The open end of a bearing hub on a robot's elbow has to be closed against oil mist and metal dust, and opened again when the bearings are adjusted. The hub's flat face is 104 mm across, with a 74.95 bore and six M5 threads, 14 deep, on an 86 circle. Inside, the bearing lies 6 mm below the face and its cage needs a clear 68 mm, while a lock nut 65 across, which turns relative to the hub, stands 6 above the face; no load acts but knocks, and 200 are needed a year.

The lock nut decides the shape: it stands proud of the hub and turns, so a flat disc would rub. I turn a cap from 6061 bar with a room of 68 mm bore that reaches 10 above the hub's face. That leaves 4 mm over the nut and 1.5 round it, and the same bore clears the bearing's cage.

A spigot of 74.91, 3 deep, centres the cap in the hub's bore. It ends 3 mm short of the bearing, so tightening the cap cannot change the bearing's setting.

The flange is 104 across, flush with the hub, and 10 thick. Its six screw heads sit 5.5 deep in counterbores with 4.5 mm left under them, so no head stands out to take a knock. A 74 mm crown rises to 14, which keeps 4 mm of metal above the room. At this volume turning from bar avoids a mould, and powder coating finishes the outside. The spigot and the flange's underside are masked, since a coat is 0.06 to 0.1 thick and the spigot has only 0.04 of play on its diameter.

A dry joint of metal on metal would let oil mist creep in, from the rim and past the screws. I therefore fit the cap with a thin film of non-hardening sealant under the whole flange, inside the ring of screw holes too. It still lets the cap be lifted off, and is wiped away and renewed each time the bearings are adjusted.

The model, in OpenSCAD:

```openscad
/* Elbow cap. */

$fn = 192;
eps = 0.01;

PLAY = 0.04;
SQUEEZE = 0.05;
CLEARANCE = 5.5;  // M5
CAP_HEAD = 8.5;   // M5, ISO 4762

bearing_outer = 75;  // tapered roller bearing 32009
CAGE_ROOM = 68;      // bore of the cap's room, to clear the bearing's cage and the lock nut

// fitted with a film of non-hardening sealant under its flange
d = 104;
circle_d = 86;
crown = 74;
flange = 10;
height = 14;
spigot = 3;
room = 10;

tight = bearing_outer - SQUEEZE;
spigot_r = (tight - PLAY) / 2;

CAP_WEB = 4.5;

module cap_section() {
    polygon([
        [0, room],
        [CAGE_ROOM / 2, room],
        [CAGE_ROOM / 2, -spigot],
        [spigot_r - 0.5, -spigot],
        [spigot_r, -spigot + 0.5],
        [spigot_r, 0],
        [d / 2 - 0.3, 0],
        [d / 2, 0.3],
        [d / 2, flange - 1],
        [d / 2 - 1, flange],
        [crown / 2, flange],
        [crown / 2, height - 1],
        [crown / 2 - 1, height],
        [0, height]
    ]);
}

module cap_holes() {
    for (k = [0 : 5])
        rotate([0, 0, 60 * k])
            translate([circle_d / 2, 0, 0]) {
                translate([0, 0, CAP_WEB])
                    cylinder(d = CAP_HEAD + 1, h = flange - CAP_WEB + eps);
                translate([0, 0, -eps])
                    cylinder(d = CLEARANCE, h = CAP_WEB + 2 * eps);
            }
}

difference() {
    rotate_extrude() cap_section();
    cap_holes();
}
```
